- Closes the top of the cable box on a welding robot's turret and lets four motor leads out. It comes off for wiring.
- Datum: the front left fixing thread; x to the right, y to the rear.
- Box: flat milled top from x −12 to 131 and y −11 to 157, less about 2 mm at the rear corners. Along its front the casting steps up by as much as 5 mm. M5 threads, 9 mm deep, at (0, 0), (119, 0), (0, 145) and (119, 145).
- Leads: one of 12 mm and one of 7 mm rise together at (52, 134), and a like pair at (86, 134). Each pair has a bought rubber grommet for a 25 mm hole, with a 30 mm lip.
- Weld spatter falls on it, and hands touch its edges.
- 300 a year.

Hot spatter rules out a plastic lid, so this is 3 mm S235 sheet. A flat plate is enough because the box already gives a milled face. The laser cuts outline and holes in one go, with no tool to pay for at 300 a year.

The plate measures 137 × 163 mm with 8 mm corners. It stays just inside the box's edge at the sides and rear, so casting variation does not leave it overhanging. At the front it stops 2 mm short of the step.

Four 5.5 mm holes clear the M5 screws. Two 25 mm holes take the grommets. They are 34 mm apart, which leaves 4 mm between the 30 mm lips and 9 mm of steel between the holes.

The cut edges are tumbled, since fitters handle them, and the lid is then painted.

The part in CadQuery (millimetres):

```python
"""Box lid. Its underside is z = 0, and the brief's datum, the front left fixing thread, is at x -107, y 1."""

import cadquery as cq

CLEARANCE = {3: 3.4, 4: 4.5, 5: 5.5, 6: 6.6, 8: 9, 10: 11, 16: 18}

CABLE_BOX = dict(near=-119, far=24, front=-26, back=158, bottom=26, top=124)
LID_SCREWS = [(x, y) for x in (-107, 12) for y in (1, 146)]
LID_FRONT = -10
GROMMET_HOLE = 25


LID_T = 3
LID_GROMMETS = [(-55, 135), (-21, 135)]


def make_box_lid():
    u0, u1 = CABLE_BOX["near"] + 3, CABLE_BOX["far"] - 3
    v0, v1 = LID_FRONT + 2, CABLE_BOX["back"] - 3
    return (
        cq.Workplane("XY", origin=(u0, v0, 0))
        .box(u1 - u0, v1 - v0, LID_T, centered=False)
        .edges("|Z")
        .fillet(8)
        .faces(">Z")
        .workplane(origin=(0, 0, LID_T))
        .pushPoints(LID_SCREWS)
        .hole(CLEARANCE[5])
        .faces(">Z")
        .workplane(origin=(0, 0, LID_T))
        .pushPoints(LID_GROMMETS)
        .hole(GROMMET_HOLE)
    )


result = make_box_lid()
```
